Along the top front of a 441 mm wide switchgear cradle sits a row of control terminals, and this cover hides their lower part and the wires that turn down in front. It mounts on two M5 pan-head screws with 9.5 mm heads, 421 mm apart, in tabs whose front faces lie in one plane. Fitters must be able to take it off without removing the screws. Taking the line between the screws as datum, a breaker slides past 35 mm below it, with sprung contacts on top that rise to 28.5 mm below it, and the lowest wire entries begin 15 mm above it and must stay reachable. The terminals' front stands 27.5 mm behind the tabs' plane, and the wires need most of that depth; from 21 mm below the datum down, the terminals' foot comes forward to 15.5 mm behind that plane. The wires carry up to 230 V, so a metal cover must be earthed through the tabs, which are zinc-plated steel and belong to the earthed cradle. The part is visible, indoors, and carries no load but handling. Yearly need: 4,000.

Nothing loads this cover, so looks and stiffness over its length decide. A 1.5 mm steel sheet, 446 mm long, covers the cradle's edges by 2.5 mm on each side. Its top edge is folded back into an 11 mm flange, which stiffens the long front and still leaves 18 mm to the terminals for the wires.

The flange's top lies 14 mm above the screws, just under the wire entries. The lower edge lies 27.5 mm below them and clears the breaker's sprung contacts by about 1 mm.

For removal there are two keyholes: a 10 mm hole passes the screw head, and a 5.4 mm slot above it drops 9 mm over the shank. Loosen the screws, lift, and it comes off.

Laser cutting and one fold need no special tool. The edges are brushed while the sheet is flat, the lower corners have a 10 mm radius, and the part is powder coated. Coated all over, though, it would have no sure contact with the earthed tabs, and a chafed 230 V wire could make it live. So the sheet is zinc-coated, and its back is masked from the powder in a strip 30 mm wide at each end, from the lower edge up to the fold. The tabs reach 25 mm in from the cover's ends, so no powder lies between them and the cover; round a smaller bare patch it could hold the zinc off the tab. The screws press bare zinc on the tabs, and the zinc keeps the strips from rusting.

CAD program (OpenSCAD, mm):

```openscad
// Shield, drawn where it sits in the cradle: x runs across, y back and z up.
// The line between the screws lies at z = 390, and the tabs' plane at y = 36.5.
// Zinc-coated sheet, powder coated; the back stays bare 30 wide at each end, to earth it on the tabs.

$fn = 96;
eps = 0.01;

SIDES = [-1, 1];
// behind its flange the wires have room to turn
SHIELD_Y = 35;
SHIELD_LOW = 362.5;
SHIELD_BACK = 46;
SHIELD_SCREW = [210.5, 390];

SHIELD_TOP = 404;
HALF_WIDTH = 223;
CORNER = 10;
THICKNESS = 1.5;
BEND = 1.5;  // inner radius

function arc(centre, radius, start, end, steps = 24) =
    [for (i = [0:steps]) let (angle = start + (end - start) * i / steps)
        centre + radius * [cos(angle), sin(angle)]];

// Extrudes a (y, z) sketch.
module along_x(start, end) {
    translate([start, 0, 0])
        rotate([90, 0, 90])
            linear_extrude(end - start)
                children();
}

// Extrudes an (x, z) sketch.
module along_y(start, end) {
    translate([0, end, 0])
        rotate([90, 0, 0])
            linear_extrude(end - start)
                children();
}

module slot(a, b, width) {
    hull()
        for (point = [a, b])
            translate(point) circle(d = width);
}

// The section of the bent sheet, running past the lower edge of the outline.
module folded() {
    outer = BEND + THICKNESS;
    centre = [SHIELD_Y + outer, SHIELD_TOP - outer];
    polygon(concat(
        [[SHIELD_Y, SHIELD_LOW - eps]],
        arc(centre, outer, 180, 90),
        [[SHIELD_BACK, SHIELD_TOP], [SHIELD_BACK, SHIELD_TOP - THICKNESS]],
        arc(centre, BEND, 90, 180),
        [[SHIELD_Y + THICKNESS, SHIELD_LOW - eps]]
    ));
}

// The front view, with its lower corners rounded.
module outline() {
    hull() {
        for (s = SIDES)
            translate([s * (HALF_WIDTH - CORNER), SHIELD_LOW + CORNER])
                circle(r = CORNER);
        translate([-HALF_WIDTH, SHIELD_TOP])
            square([2 * HALF_WIDTH, 1]);
    }
}

module keyhole() {
    slot([0, 0], [0, -9], 5.4);
    translate([0, -9]) circle(d = 10);
}

module shield() {
    difference() {
        intersection() {
            along_x(-HALF_WIDTH - eps, HALF_WIDTH + eps) folded();
            along_y(30, 65) outline();
        }
        // keyholes
        along_y(30, 40)
            for (s = SIDES)
                translate([s * SHIELD_SCREW[0], SHIELD_SCREW[1]])
                    keyhole();
    }
}

shield();
```
